A rail robot's drive wheel stands above an upright gear motor, and this part joins the two. Measured up from the gearbox's mounting face, the gearbox shaft is 14 mm in diameter and 35 mm long, with a 5 mm wide key from 8 to 30 mm; a 20 x 42 x 12 mm ball bearing sits from 62 to 74 mm in a housing whose bore below it is 36 mm, and the wheel's hub, of 20 mm bore with a 6 mm keyway, reaches from 74 to 101 mm. The wheel is pressed against the rail with 840 N at 93 mm height and driven with 10 N·m, starting and stopping often in damp air; the yearly need is 120.

The gearbox shaft ends well below the wheel, so the part is a sleeve at the bottom and a solid shaft at the top. It is turned from C45 bar and zinc-plated.

The sleeve is 28 mm outside, which leaves 4 mm all round in the housing, and bored 14 mm by 32 mm deep. Its keyway is cut right through the wall and open at the bottom, so it can be milled instead of broached. But nothing then covers the gearbox's key, which sits 3 mm deep in its shaft and has 9 mm of room up to the housing. Starting and stopping could work it out, so it is bonded into the gearbox shaft with retaining compound. The compound sets before the sleeve goes on, so the sleeve itself isn't bonded and still slides off. A new gearbox needs its key bonded in the same way.

At 62 mm the diameter steps down to 20 mm. The step carries the bearing's inner ring, and the hub stands on that ring. The shaft ends 0.5 mm below the hub's top, so an M8 screw and washer in its end clamp hub, ring and shoulder together.

The wheel overhangs the bearing's middle by 25 mm. That bends the 20 mm section with 840 x 25 = 21 N·m, or 27 MPa, which is low for C45. The wheel's key, 6 mm high, carries 1,000 N on 3.5 x 14 mm in the shaft, or 20 MPa, and on 2.5 x 14 mm in the hub, or 29 MPa; both are low.

The part in FreeCAD (millimetres):

```python
"""Drive shaft, upright on the z axis. The gearbox's mounting face is at z = SWING_Z, which is 294."""

import FreeCAD as App
import Part
from FreeCAD import Vector

PITCH = {3: 0.5, 4: 0.7, 5: 0.8, 6: 1, 8: 1.25, 10: 1.5, 12: 1.75}
KEY_W = 5
PLATE_Z = 278
PLATE_T = 10
PLATE_TOP = PLATE_Z + PLATE_T
SWING_Z = PLATE_TOP + 6
SERVO_SHAFT = 14
SEAT_Z = 356
HUB_TOP = 395
SHAFT_LOW, SHAFT_BORE = SWING_Z + 5, 32
DRIVE_SHAFT = [(0, SHAFT_LOW + SHAFT_BORE), (SERVO_SHAFT, SHAFT_LOW + SHAFT_BORE), (SERVO_SHAFT, SHAFT_LOW, 0.5), (28, SHAFT_LOW, 0.5), (28, SEAT_Z, 0.5), (20, SEAT_Z), (20, HUB_TOP - 0.5, 0.5), (0, HUB_TOP - 0.5)]
WHEEL_KEY_Z, WHEEL_KEY_L = 383, 20


def holes(shape, points, d, depth, way=(0, 0, 1)):
    """Plain holes from the points, against way."""
    return shape.cut([Part.makeCylinder(d / 2, depth, Vector(*p), Vector(*way) * -1) for p in points])


def tapped(shape, points, d, depth, way=(0, 0, 1)):
    """Blind threads, with the tap drill two pitches deeper."""
    shape = holes(shape, points, d, depth, way)
    return holes(shape, points, d - PITCH[d], depth + 2 * PITCH[d], way)


def corners(profile):
    """The radii and heights round a turned half section, with its chamfers cut."""
    points = []
    for before, (d, z, *cut), after in zip(profile[-1:] + profile[:-1], profile, profile[1:] + profile[:1]):
        here = Vector(d / 2, 0, z)
        ways = [(Vector(other[0] / 2, 0, other[1]) - here).normalize() for other in (before, after)]
        points += [here + way * cut[0] for way in ways] if cut else [here]
    return points


def half_section(profile):
    points = corners(profile)
    return Part.Face(Part.makePolygon(points + points[:1]))


def keyway(z, width, length, floor):
    """A round-ended keyway along z, in the +x side of a shaft."""
    r = width / 2
    low, high = z - length / 2 + r, z + length / 2 - r
    a, b = Vector(floor, r, low), Vector(floor, r, high)
    c, d = Vector(floor, -r, high), Vector(floor, -r, low)
    edges = [
        Part.LineSegment(a, b),
        Part.Arc(b, Vector(floor, 0, high + r), c),
        Part.LineSegment(c, d),
        Part.Arc(d, Vector(floor, 0, low - r), a),
    ]
    return Part.Face(Part.Wire([e.toShape() for e in edges]))


SHAFT_KEYWAYS = [(WHEEL_KEY_Z, 6, WHEEL_KEY_L, 6.5), (SHAFT_LOW + 8, KEY_W, 40, 6)]  # for the wheel; open, for the gearbox's key, which is bonded into the gearbox shaft first

shaft = half_section(DRIVE_SHAFT).revolve(Vector(0, 0, 0), Vector(0, 0, 1), 360)
for sizes in SHAFT_KEYWAYS:
    shaft = shaft.cut(keyway(*sizes).extrude(Vector(10, 0, 0)))
shaft = tapped(shaft, [(0, 0, HUB_TOP - 0.5)], 8, 17)

result = shaft
Part.show(result)
```
